People in the aisle should see from the front and from the side what a driverless carrier is doing, so each corner of its body gets a light, 1,200 a year. From the vehicle's centre, the body's side lies at x = 340, its bowed end (radius 2,500 mm) peaks at y = 472, and a 65 mm corner joins them; the light fills this outline from x = 160 round to y = 320, in a gap 24 mm high. It sits on M4 standoffs at (185, 436) and (300, 417), has a 2 mm LED tape along its back, and must clear a castor that swings 68 mm round (236, 350).

One curved bar that follows the corner shows to both sides. I cut it from 20 mm clear acrylic, since opal would swallow most of the light on its 36 mm way from the tape to the front. The laser leaves the edge polished; the face people see is then sanded matt, which spreads the tape's points of light.

The bar is 36 mm deep along the end, enough for the screws to pass behind the lit face. Along the side a straight back would put the tape at x = 302, inside the castor's swing, which reaches 304. So the back runs outward by 10 mm toward the end of the bar, and the castor passes with about 3 mm to spare.

Ends are square and the two 4.5 mm holes go straight through. Top and bottom are therefore alike, and one shape, turned over or round, fits all four corners.

CAD program (CadQuery, mm):

```python
"""Light guide."""

import math
import cadquery as cq

CLEAR = {3: 3.4, 4: 4.5, 5: 5.5, 6: 6.6, 8: 9}
HALF_W, HALF_L, BOW_R, CORNER_R = 340, 472, 2500, 65
CORNER_X, BOW_Y = HALF_W - CORNER_R, HALF_L - BOW_R
BOW_ANGLE = math.asin(CORNER_X / (BOW_R - CORNER_R))
CORNER_Y = BOW_Y + (BOW_R - CORNER_R) * math.cos(BOW_ANGLE)
WRAP_Y = 320
LIGHT_X = 160
LIGHT_H = 20
LIGHT_INSET = 36
LIGHT_SCREWS = [(185, 436), (300, 417)]
LIGHT_TAPER = 10  # along the side a light's back runs outward by so much, clear of a raised rear castor


def on_bow(inset, x):
    """The point at x on the body's bowed end, inset from the shell's lower rim."""
    return x, BOW_Y + math.sqrt((BOW_R - inset) ** 2 - x**2)


def on_corner(inset, angle):
    """The point on the body's corner at an angle from the y axis, inset likewise."""
    r = CORNER_R - inset
    return CORNER_X + r * math.sin(angle), CORNER_Y + r * math.cos(angle)


CORNER_MID = (BOW_ANGLE + math.pi / 2) / 2
BOW_MID = (LIGHT_X + CORNER_X) / 2

guide = (  # its ends are square
    cq.Workplane("XY")
    .moveTo(HALF_W, WRAP_Y)
    .lineTo(HALF_W, CORNER_Y)
    .threePointArc(on_corner(0, CORNER_MID), on_corner(0, BOW_ANGLE))
    .threePointArc(on_bow(0, BOW_MID), on_bow(0, LIGHT_X))
    .lineTo(*on_bow(LIGHT_INSET, LIGHT_X))
    .threePointArc(on_bow(LIGHT_INSET, BOW_MID), on_corner(LIGHT_INSET, BOW_ANGLE))
    .threePointArc(on_corner(LIGHT_INSET, CORNER_MID), (HALF_W - LIGHT_INSET, CORNER_Y))
    .lineTo(HALF_W - LIGHT_INSET + LIGHT_TAPER, WRAP_Y)
    .close()
    .extrude(LIGHT_H / 2, both=True)
    .faces(">Z")
    .workplane(origin=(0, 0, 0))
    .pushPoints(LIGHT_SCREWS)
    .hole(CLEAR[4])
)

result = guide
```
